Each end of a torch lifter's stroke has a roller microswitch that must be set on assembly, by at least 1.5 mm of stroke either way, and this part carries it on the frame's wall; with two in each unit, 3,000 are needed a year. Taking the middle between the switch's two M2 holes as datum, which are 9.5 mm apart, the wall's M3 threads lie 14.5 and 23.5 mm along the switch, beyond its lever's pivot, and 3 mm toward its terminals. The switch is 6.4 mm thick with a 3 mm wide roller at its middle, which must run on a cam face lying 1.4 to 8.7 mm from the wall, with ramps at 30 degrees to the travel; its M2 × 10 screws have 0.8 mm of washers, the two switches face opposite ways, and loads are a few newtons.

Moving the switch toward or away from the cam shifts the point where it trips. On a 30 degree ramp, 1 mm sideways is worth 1.7 mm of stroke, so two short slots across the plate are enough. They are 3.5 mm wide with 2 mm between end centres, which gives 1 mm each way.

The plate is flat 5052-H32, laser-cut to 38 × 12 mm with its slots. The two M2 holes are drilled and tapped afterwards in a jig. They go right through, so the same plate serves both ends of the stroke, turned over.

Its thickness of 3.42 mm does two things. It puts the roller 5.1 to 8.1 mm from the wall, fully on the cam face. It also gives the M2 screws 2.8 mm of thread and keeps their tips 0.6 mm short of the wall, so the plate can slide while it is being set. The corners are rounded to 2 mm.

CAD program (CadQuery, mm):

```python
"""Switch plate."""

import cadquery as cq

SWITCH_HOLES = 9.5
SWITCH_SCREWS = [(side * SWITCH_HOLES / 2, 0) for side in (1, -1)]
PLATE_L, PLATE_W, PLATE_T, PLATE_R, PLATE_AT = 38, 12, 3.42, 2, (-10, -3)
SLOT_W, SLOT_TRAVEL = 3.5, 2
PLATE_SLOTS = [(x, PLATE_AT[1]) for x in (-14.5, -23.5)]


def switch_plate_blank():
    return (
        cq.Workplane("XY")
        .center(*PLATE_AT)
        .rect(PLATE_L, PLATE_W)
        .extrude(PLATE_T)
        .edges("|Z")
        .fillet(PLATE_R)
    )


slots = (
    cq.Workplane("XY")
    .pushPoints(PLATE_SLOTS)
    .slot2D(SLOT_TRAVEL + SLOT_W, SLOT_W, 90)
    .extrude(PLATE_T)
)
screw_holes = cq.Workplane("XY").pushPoints(SWITCH_SCREWS).circle(2 / 2).extrude(PLATE_T)

plate = switch_plate_blank().cut(slots).cut(screw_holes)

result = plate
```
